A truck's plastic oil tank needs a carrier on the rear face of an upright steel wall; 120 a year. Datum: the wall's face, the tank's centreline and the tank's underside.

The tank is 420 mm long away from the wall, 310 wide and 290 high, with edges rounded to 30 mm. Full, it weighs 30 kg; allow three times that for bumps. Four M8 screws come through the wall from the far side, 130 mm either side of centre at heights of 100 and 235 mm. They stand 15 mm out of the wall, and their nuts are 6.5 mm high. Nobody can reach behind the tank.

A strap over the tank is screwed down with M6 on the centreline, at height 318 at the wall and 30 at the far end. It is 2 mm thick and its screws are 10 mm long, so their ends come 2 mm out of a 6 mm sheet; behind the upper one the wall has a 15 mm hole. Two upright lips, 6 mm thick, will be welded on along the sides, their inner faces 157 mm from the centreline.

One bent sheet can be back, floor and front stop at once, so I cut S235 flat and bend it twice, with 6 mm inside radii.

The floor hangs from the wall with the tank's middle 228 mm out: 900 N × 228 = 205 Nm. At 6 mm thick and 326 mm wide it has 1,956 mm³, so 105 MPa. The width carries the side lips right at its edges.

Between back and tank there are 12 mm. The screws stand 9 mm inside the back, so they and their nuts, which are welded on beforehand, clear the plastic by 3 mm while the tank stays in its place. In front 6 mm are left, and the floor comes to 450 mm overall.

The strap only holds the tank down. Left loose, the tank would slide 3 mm toward the wall, chafe on the screw ends and could leak, and in front it would meet the end of the strap's screw, 2 mm inside the edge. So glued pads of oil-proof rubber fill both gaps: one 12 mm thick on the back between the nuts, 200 mm wide and from height 100 to 200, and two 6 mm thick on the front edge, one on each side of the strap's screw, each 100 mm wide, starting 10 mm from the centreline, and from height 30 to 50. They stand 3 mm proud of the screw ends behind and 4 mm proud of the one in front. They go on after welding and painting, before the tank is set in.

The front edge turns up 50 mm. The tank's rounding ends at 30, so 20 mm are left to bear on its flat face, through the pads. The back rises to 335 mm to hold the strap's upper screw. Both strap screws go into M6 threads in the 6 mm sheet.

The model, in FreeCAD:

```python
"""Tank tray. Rubber pads, glued on after painting and not drawn, fill the gaps behind the tank and in front of it."""

import FreeCAD as App
import Part
from FreeCAD import Vector

TANK_Y = -345
TANK_Z = 965
TANK = (420, 310, 290)
CRADLE_T = 6
TANK_GAP, STRAP_Z, LIP_H = 12, (30, TANK[2] + 28), 50
TRAY_L = TANK[0] + 2 * CRADLE_T + TANK_GAP + 6
TRAY_BOLTS = [(TANK_Y + s * 130, z) for s in (-1, 1) for z in (TANK_Z + 100, TANK_Z + 235)]
CLEAR = {3: 3.2, 5: 5.5, 6: 6.6, 8: 9, 10: 11, 12: 13.5, 14: 15.5, 16: 17.5}
FORE = Vector(-1, 0, 0)
AFT = Vector(1, 0, 0)


def cross_edges(body, z):
    """The edges that run across the tray at height z."""
    return [e for e in body.Edges if abs(e.CenterOfMass.y) < 0.001 and abs(e.CenterOfMass.z - z) < 0.001]


def drill(body, mouths, way, d, depth):
    """Holes whose mouths look the given way."""
    return body.cut([Part.makeCylinder(d / 2, depth, Vector(*p), -way) for p in mouths])


half_width = TANK[1] / 2 + 2 + CRADLE_T
top = STRAP_Z[1] + 17
section = [
    (0, top),
    (0, -CRADLE_T),
    (TRAY_L, -CRADLE_T),
    (TRAY_L, LIP_H),
    (TRAY_L - CRADLE_T, LIP_H),
    (TRAY_L - CRADLE_T, 0),
    (CRADLE_T, 0),
    (CRADLE_T, top),
    (0, top),
]
profile = Part.Face(Part.makePolygon([Vector(x, -half_width, z) for x, z in section]))
tray = profile.extrude(Vector(0, 2 * half_width, 0))

# Bends, with an inside radius of CRADLE_T
tray = tray.makeFillet(2 * CRADLE_T, cross_edges(tray, -CRADLE_T))
tray = tray.makeFillet(CRADLE_T, cross_edges(tray, 0))

tray = drill(tray, [(0, y - TANK_Y, z - TANK_Z) for y, z in TRAY_BOLTS], FORE, CLEAR[8], CRADLE_T)
tray = drill(tray, [(TRAY_L, 0, STRAP_Z[0]), (CRADLE_T, 0, STRAP_Z[1])], AFT, 6, CRADLE_T)

result = tray
Part.show(result)
```
